For service, a lift carriage is locked by an M10 x 90 screw run through each of its two lift plates into the column behind. We need a piece on the plate's back that threads and steadies this screw, 400 a year. Datum: the plate's back and the screw's axis. The plate is 20 mm thick, ends 51 mm above the axis and can be tapped above it. The screw's head seats 18 mm in front of the datum. The column's web, with a 12 mm hole, lies from 63 to 69 mm behind it. In normal lifting, a fixed switch passes 58.5 mm behind the plate. Beside the axis there is 9.5 mm to the column on one side and 8.4 mm to a belt on the other. One screw may have to hold 961 N.

The screw should be held as near the web as possible, but the switch has to pass. I end the block at 55 mm, 3.5 mm short of the switch. The screw then spans 11 mm to the web's middle, and 961 N bends it at about 200 MPa, which class 8.8 takes.

The block is milled from 6061 plate, 15 mm wide, to fit between column and belt. Its nose is 24 mm high. At the nose's root the moment is 961 N x 42 mm = 40 N m, about 30 MPa beside the bore. The last 20 mm are threaded M10, two diameters, and the rest is clearance, so the screw runs in quickly. A base 24 mm deep rises above the nose and takes two M6 screws into the plate, 20 and 38 mm above the axis.

The model, in CadQuery:

```python
"""Lock block. y = 0 lies on the lift plate's back, and the screw's axis at x = 0, z = 592, with z up. It carries the service screw between column and belt, to 8 short of the column's web."""

import cadquery as cq

CLEAR = {3: 3.4, 4: 4.5, 5: 5.5, 6: 6.6, 8: 9, 10: 11}  # ISO 273 clearance holes
SERVICE_PIN = (-10.5, 592)
LOCK_T, LOCK_L, LOCK_NOSE, LOCK_BASE, LOCK_THREAD, LOCK_BOLTS = 15, 55, 26, 24, 20, (612, 630)
LIFT_PLATE_Z1 = 643

h, z, top = LOCK_T / 2, SERVICE_PIN[1], LIFT_PLATE_Z1 - 2
low, high = z - LOCK_NOSE / 2, z + LOCK_NOSE / 2 - 2

result = (
    cq.Workplane("YZ")
    .polyline([(0, low), (LOCK_L, low), (LOCK_L, high), (LOCK_BASE, high), (LOCK_BASE, top), (0, top)])
    .close()
    .extrude(h, both=True)
    .edges(cq.selectors.NearestToPointSelector((0, LOCK_BASE, high)))
    .fillet(3.5)
    .edges(cq.selectors.NearestToPointSelector((0, LOCK_BASE, top)))
    .fillet(2)
    .edges("|X and >Y")
    .fillet(2)
    .edges("|X and <Y")
    .fillet(1)
    .copyWorkplane(cq.Workplane("XZ"))
    .pushPoints([(0, z)])
    .cboreHole(10, CLEAR[10], LOCK_L - LOCK_THREAD)
    .copyWorkplane(cq.Workplane("XZ"))
    .pushPoints([(0, v) for v in LOCK_BOLTS])
    .hole(CLEAR[6])
)
```
